A table radio's back closes the case, holds four AA cells and carries a telescopic aerial. Take x from the case's middle, z from the table and depth from the front face, in mm. The front shell ends at depth 35 with an inner rebate 1.15 wide and 2.1 deep; its four screw bosses end at depth 16, at (-80, 93), (85, 82), (60, 12.5) and (-62, 15.5). Parts inside reach depth 35; nothing may pass 80. The cells, up to 14.5 by 50.5, meet tagged contact plates behind a door 66.4 by 64.4 centred at (0, 47), with two tongues and a latch. A ribbon 10 wide and 0.2 thick, stuck to the floor under the cells, lifts them out. The aerial's foot is 7 across with a flat 3 from its axis and an M3 thread at (62, 75); its tip is 478 from the hinge at (62, 86), people pull on it, and it folds level to the left. Yearly need: 50,000, for dry rooms.

One moulding can be cover, battery box and aerial bracket, so I take ABS, 2.2 mm thick, with a straight pull and no slides.

A lip 1 mm thick and 2.5 mm high bottoms in the front's rebate and leaves an even 0.4 mm seam. Four wells reach forward to the bosses, so 9.5 mm screws are enough behind a deep back.

The bay is 60.6 mm wide, 58 long and 18.5 deep, with cells at 15 mm pitch and low ribs between them. T-shaped slots at its ends take the contacts, and the floor has holes for their tags. The door lies in a 2.2 mm deep seat, with windows for its tongues and latch.

A cell put in backwards still touches both contacts, is charged by the other three and can leak or burst. So a plus and a minus, 4 mm across and 0.3 mm deep, are sunk in the floor for each cell: the minus toward the lower end for the cells at x = -22.5 and 7.5, and toward the upper end for those at -7.5 and 22.5. They lie 8 mm above and below the bay's middle, since nearer its ends the ribbon and the contacts' springs, 10.2 mm long when the bay is empty, would hide them.

One screw alone would let the aerial's foot turn, so two cheeks grip it 0.06 mm tight. Behind them two ribs, 8 mm high, run up into the top wall and spread the lever's load. A small rest carries the folded aerial.

The model, in CadQuery:

```python
"""Rear shell."""

from math import cos, radians, sin, tan
import cadquery as cq

WALL, DRAFT = 2.2, 1.5
BOTTOM, TOP = 1.5, 108.5
CROWN_X, CROWN_ARC, CROWN_R = -50, 54, {-1: (900,), 1: (850, 1000, 1150)}  # arcs to the left and right of the highest point
RAKE_AT, RAKE_R = (5, 80), 106  # arc of the left end
RIGHT_X, RIGHT_LEAN = 95, 5
CORNER_R = {(-65, 0): 27, (95, 0): 23, (100, 100): 25, (-100, 110): 25}
SEAM = 35
REVEAL = 0.4
BACK, BACK_R = 64, 11
LIP = 1
LIP_H = 2.5
CASE_SCREWS = {(-80, 93): 120, (85, 82): 45, (60, 12.5): -90, (-62, 15.5): -120}  # place: way of its rib
CASE_BOSS, WELL_D, WELL_FLOOR = 16, 6.6, 2
SCREW_HOLE = 3.2
RIB_T = 1.2
BAY_AT = (0, 47)
BAY_DEEP = 18.5
BAY_WALL = 2
CELL_PITCH = 15
CELLS_X = [(k - 1.5) * CELL_PITCH for k in range(4)]
BAY_W = 4 * CELL_PITCH + 0.6
BAY_L = 58
CONTACT_W = 12
CONTACT_T = 0.5
CONTACT_PLAY = 0.2
TAG_W = 4
TAG_SLOT = 1.2
LINKS, ENDS = [(-CELL_PITCH, -1), (0, 1), (CELL_PITCH, -1)], [(CELLS_X[0], 1), (CELLS_X[3], 1)]  # x, end of the bay
MINUS_ENDS = list(zip(CELLS_X, (-1, 1, -1, 1)))
MARK_Y, MARK_L, MARK_W, MARK_DEEP = 8, 4, 0.8, 0.3  # polarity marks, in sight between the ribbon and the springs
DOOR_W = 66.4
DOOR_L = 64.4
DOOR_R = 3
DOOR_PLAY = 0.2
TONGUES_Y = (-16, 16)
TONGUE_W = 9
TONGUE_ROOM = 6
LATCH_W = 16
LATCH_ROOM = 7.1
LATCH_CATCH = 1
BARB_PLAY = 0.4
RIBBON_Y = 17
RIBBON_W = 10
RIBBON_T = 0.2
HOOK_PLAY = 0.2
AERIAL_X, AERIAL_Z = 62, 86  # its hinge
TUBE_D = 5
STUB_D = 7
STUB_FLAT = 3
STUB_SCREW = 11
SEAT_H = 1
REST_X = -25
CHEEK_T, CHEEK_H, CHEEK_L, CHEEK_FIT, BRACE_H, BRACE_L, BRACE_SPAN = 2.6, 4.5, 13, 0.06, 8, 64, 13  # what carries the foot
BASE = (True, True, False)


def at(depth):
    """The plane at that depth, facing the front."""
    return cq.Workplane("XZ", origin=(0, depth, 0))


def on(place, depth, turn=0):
    """A frame at that place and depth, with z toward the front."""
    return cq.Location((place[0], depth, place[1]), (1, 0, 0), 90) * cq.Location((0, 0, 0), (0, 0, 1), turn)


def behind(place, depth):
    """The same with z toward the back."""
    return cq.Location((place[0], depth, place[1]), (1, 0, 0), -90)


def slope(angle):
    return tan(radians(angle))


def peg(d, length, draft=0.6):
    """A drafted boss or core pin along z, d across at z = 0 and wider beyond."""
    return cq.Solid.makeCone(d / 2, d / 2 + length * slope(draft), length)


BAY = on(BAY_AT, BACK)
STUB_SCREW_AT = (AERIAL_X, AERIAL_Z - STUB_SCREW)


def right_end(z):
    return RIGHT_X + (z - BOTTOM) * slope(RIGHT_LEAN)


def case_outline(inset=0):
    crown, ends = [], []
    for side, radii in CROWN_R.items():
        point, turned = cq.Vector(CROWN_X, TOP - inset), 0
        for r in radii:
            half = CROWN_ARC / r / 2
            start, middle, end = [
                cq.Vector(side * sin(a), cos(a)) * (r - inset) for a in (turned, turned + half, turned + 2 * half)
            ]
            centre = point - start
            crown.append(cq.Edge.makeThreePointArc(point, centre + middle, centre + end))
            point, turned = centre + end, turned + 2 * half
        ends.append(point)
    sides = cq.Wire.makePolygon([ends[0], cq.Vector(ends[0].x, 0), cq.Vector(ends[1].x, 0), ends[1]])

    (x, z), r = RAKE_AT, RAKE_R - inset
    rake = (
        cq.Workplane()
        .moveTo(x, z + r)
        .threePointArc((x - r, z), (x, z - r))
        .lineTo(x + 2 * RAKE_R, z - r)
        .lineTo(x + 2 * RAKE_R, z + r)
        .close()
    )
    right = [(right_end(z) - inset / cos(radians(RIGHT_LEAN)), z) for z in (BOTTOM + inset, 120)]
    outline = (
        cq.Sketch()
        .face(cq.Wire.assembleEdges(crown + sides.Edges()))
        .face(rake.val(), mode="i")
        .polygon([(-120, BOTTOM + inset), *right, (-120, 120), (-120, BOTTOM + inset)], mode="i")
    )
    for corner, r in CORNER_R.items():
        outline = outline.vertices(cq.selectors.NearestToPointSelector((*corner, 0))).fillet(r - inset).reset()
    return outline


def case_half(rim, face, edge_r, inset=0):
    """Solid half of the case from its rim to its face, drafted, with a rounded edge."""
    deep = face - rim - inset
    far = case_outline(inset + deep * slope(DRAFT)).moved(cq.Location((0, 0, -deep)))
    return at(rim).placeSketch(case_outline(inset), far).loft().faces(">Y").edges().fillet(edge_r - inset)


def tapered(width, length, start, end, r=0, places=((0, 0),), draft=1):
    """Drafted blocks along z, width x length at end and larger toward start."""

    def outline(grown):
        sketch = cq.Sketch().rect(width + 2 * grown, length + 2 * grown)
        return sketch.vertices().fillet(r + grown) if r else sketch

    wide = outline(abs(end - start) * slope(draft)).moved(cq.Location((0, 0, start - end)))
    block = cq.Workplane(origin=(0, 0, end)).placeSketch(outline(0), wide).loft().val()
    return cq.Compound.makeCompound([block.moved(cq.Location((x, y, 0))) for x, y in places])


def boss_ribs(start, end):
    """Ribs from the case screws' bosses out into the wall, thinnest at start."""
    rib = tapered(16, RIB_T - 0.2, 0, end - start, places=[(8, 0)], draft=0.5)
    return [rib.moved(on(place, end, angle)) for place, angle in CASE_SCREWS.items()]


def bay_room():
    """What is hollow in the battery bay, in the bay's frame."""
    edge, slot = DOOR_W / 2 + DOOR_PLAY, CONTACT_T + CONTACT_PLAY
    room = (
        cq.Workplane(obj=tapered(BAY_W, BAY_L - 3.2, 0, BAY_DEEP))
        .cut(tapered(1.4, 40, BAY_DEEP, BAY_DEEP - 4, places=[(k * CELL_PITCH, 0) for k in (-1, 0, 1)]))  # ribs between the cells
        .union(tapered(BAY_W, RIBBON_W + 1, 0, BAY_DEEP + RIBBON_T, places=[(0, RIBBON_Y)]))  # bed of the ribbon
        .union(tapered(MARK_L, MARK_W, BAY_DEEP - 1, BAY_DEEP + MARK_DEEP, places=[(x, y) for x in CELLS_X for y in (-MARK_Y, MARK_Y)]))  # two minuses for each cell
        .union(tapered(MARK_W, MARK_L, BAY_DEEP - 1, BAY_DEEP + MARK_DEEP, places=[(x, -end * MARK_Y) for x, end in MINUS_ENDS]))  # an upright makes one a plus
    )
    for places, width in ((LINKS, CONTACT_W + CELL_PITCH), (ENDS, CONTACT_W)):  # a T slot for each contact
        room = room.union(
            tapered(width + CONTACT_PLAY, slot, 0, BAY_DEEP, places=[(x, end * (BAY_L - slot) / 2) for x, end in places], draft=0.5)
        ).union(
            tapered(width - 2.6, 2, 0, BAY_DEEP, places=[(x, end * (BAY_L / 2 - 1.3)) for x, end in places], draft=0.5)
        )
    tags = (
        cq.Workplane(origin=(0, 0, BAY_DEEP))
        .pushPoints([(x, end * (BAY_L - TAG_SLOT) / 2) for x, end in LINKS + ENDS])
        .box(TAG_W + 0.6, TAG_SLOT, BAY_WALL, centered=BASE)
    )
    tongues = (
        cq.Workplane(origin=(0, 0, WALL - HOOK_PLAY))
        .pushPoints([(-edge, y) for y in TONGUES_Y])
        .box(10, TONGUE_W + 1, TONGUE_ROOM - WALL + HOOK_PLAY, centered=BASE)
    )
    latch = cq.Workplane(origin=(edge + LATCH_ROOM / 2 - 0.2, 0, -1)).box(
        LATCH_ROOM + 0.4, LATCH_W + 1, WALL + BAY_WALL + 1, centered=BASE
    )
    barb = cq.Workplane(origin=(edge + LATCH_ROOM, 0, WALL - BARB_PLAY)).box(
        3 * LATCH_CATCH, LATCH_W + 1, 1, centered=BASE
    )  # play for the barb
    return (
        room.union(tags)
        .union(tapered(2 * edge, DOOR_L + 2 * DOOR_PLAY, -1, WALL, DOOR_R + DOOR_PLAY))
        .union(tongues)
        .union(latch)
        .union(barb)
    )


rim, cheek = SEAM + REVEAL, tapered(CHEEK_T - 2 * (CHEEK_H - STUB_FLAT) * slope(1), CHEEK_L, 0, SEAT_H + CHEEK_H)

room = case_half(rim, BACK, BACK_R, WALL)
for rib in boss_ribs(rim + 2, BACK):
    room = room.cut(rib)
braces = tapered(RIB_T, BRACE_L, 0, WALL + BRACE_H, places=[(-BRACE_SPAN / 2, 0), (BRACE_SPAN / 2, 0)], draft=0.5)
room = room.cut(braces.moved(on(STUB_SCREW_AT, BACK)))  # braces behind the aerial

lip = (
    at(rim)
    .placeSketch(case_outline(WALL - LIP))
    .extrude(LIP_H)
    .cut(at(rim).placeSketch(case_outline(WALL)).extrude(LIP_H))
)
shell = case_half(rim, BACK, BACK_R).cut(room).union(lip)

for place in CASE_SCREWS:  # screw wells
    shell = (
        shell.union(peg(WELL_D + 3.2, BACK - CASE_BOSS - 2).moved(behind(place, CASE_BOSS)))
        .cut(cq.Solid.makeCylinder(SCREW_HOLE / 2, WELL_FLOOR).moved(behind(place, CASE_BOSS)))
        .cut(peg(WELL_D, BACK).moved(behind(place, CASE_BOSS + WELL_FLOOR)))
    )

shell = (
    shell.union(tapered(BAY_W + 2 * BAY_WALL, BAY_L + 2 * BAY_WALL, 1, BAY_DEEP + BAY_WALL, 2).moved(BAY))
    .union(tapered(DOOR_W + 2 * WALL, DOOR_L + 2 * WALL, 1, WALL + BAY_WALL, DOOR_R + 2).moved(BAY))
    .cut(bay_room().val().moved(BAY))
)

# the screw draws the aerial's foot tight between two cheeks
foot = behind(STUB_SCREW_AT, BACK)
seat = cq.Workplane().box(STUB_D + 2 * CHEEK_T, CHEEK_L, SEAT_H, centered=BASE)
shell = shell.union(seat.val().moved(foot))
for side in (-1, 1):
    shell = shell.union(cheek.moved(foot * cq.Location((side * (STUB_D + CHEEK_T - CHEEK_FIT) / 2, 0, 0))))
shell = shell.cut(cq.Solid.makeCylinder(SCREW_HOLE / 2, 4 * WALL, cq.Vector(0, 0, -2 * WALL)).moved(foot))

rest = tapered(12, WALL, -1, SEAT_H + STUB_FLAT + 2)
shell = shell.union(rest.moved(behind((REST_X, AERIAL_Z - (TUBE_D + WALL) / 2 - 0.1), BACK)))  # the folded aerial lies on it

result = shell
```
